A magnet rotor needs a plate at each end of its core, to close off the core and to give the balancing machine somewhere to add weight. The plate is pressed onto a steel shaft seat of 48.05 mm and lies flat against the core, which is 84 mm across; the magnets on it reach 94 mm, and a glass band wound over them at that diameter ends on the plates. The stator's bore is 96 mm. Fixed screw heads lie 5.8 mm in front of the core. The plate must not lead the magnets' flux from pole to pole, and must stay tight at 100 °C and 2,500 rpm. Yearly need: 4,000.

Steel would short the magnets' ends, so the plate is brass, C360, turned from thick tube to save chips.

Brass outgrows the shaft. The bore is 47.96 mm, a press of 0.09; over 80 K about 0.035 of it goes, and 0.055 is left at 100 °C.

The outside is 94 mm, level with the magnets, so the band runs straight from them onto the plate. Rim and bore are chamfered 0.5 mm, which spares the band and leads the plate onto the shaft.

Twelve 4 mm holes on an 80 mm circle go right through the 4 mm thickness. One filled with brass adds 50 mm³ x 8.5 mg = 0.43 g at 40 mm radius, or 17 g mm. Weight is added there and nothing is drilled out of the core.

The part in build123d (millimetres):

```python
"""Balance plate."""

from build123d import *

LEAD = 0.5  # lead-in chamfer
CORE_D = 84
CORE_BORE = 48
MAGNET_T = 5
ROTOR_D = CORE_D + 2 * MAGNET_T
PLATE_T = 4
PLATE_BORE = CORE_BORE - 0.04
BALANCE_HOLES, BALANCE_PCD, BALANCE_D = 12, 80, 4
UP = (Align.CENTER, Align.CENTER, Align.MIN)


def outline(points, plane=Plane.XY):
    """A closed sketch through points; a third number rounds that corner."""
    with BuildSketch() as sketch:
        corners = [p[:2] for p in points]
        area = sum(a[0] * b[1] - b[0] * a[1] for a, b in zip(corners, corners[1:] + corners[:1]))
        Polygon(*(corners if area > 0 else corners[::-1]), align=None)
        for x, y, radius in (p for p in points if len(p) > 2):
            fillet(sketch.vertices().sort_by_distance((x, y, 0))[0], radius)
    return plane * sketch.sketch


def section(points):
    """Half section for a revolve about z, from (diameter, z) or (diameter, z, corner radius)."""
    return outline([(p[0] / 2, *p[1:]) for p in points], Plane.XZ)


def ring_section(outside, bore, height, edge=0, z=0):
    if not edge:
        return section([(bore, z), (outside, z), (outside, z + height), (bore, z + height)])
    return section([(bore, z + edge), (bore + 2 * edge, z), (outside - 2 * edge, z), (outside, z + edge), (outside, z + height - edge),
                    (outside - 2 * edge, z + height), (bore + 2 * edge, z + height), (bore, z + height - edge)])


with BuildPart() as plate:
    revolve(ring_section(ROTOR_D, PLATE_BORE, PLATE_T, LEAD), Axis.Z)
    with PolarLocations(BALANCE_PCD / 2, BALANCE_HOLES):  # take the balancing weights
        Cylinder(BALANCE_D / 2, PLATE_T, align=UP, mode=Mode.SUBTRACT)

result = plate.part
```
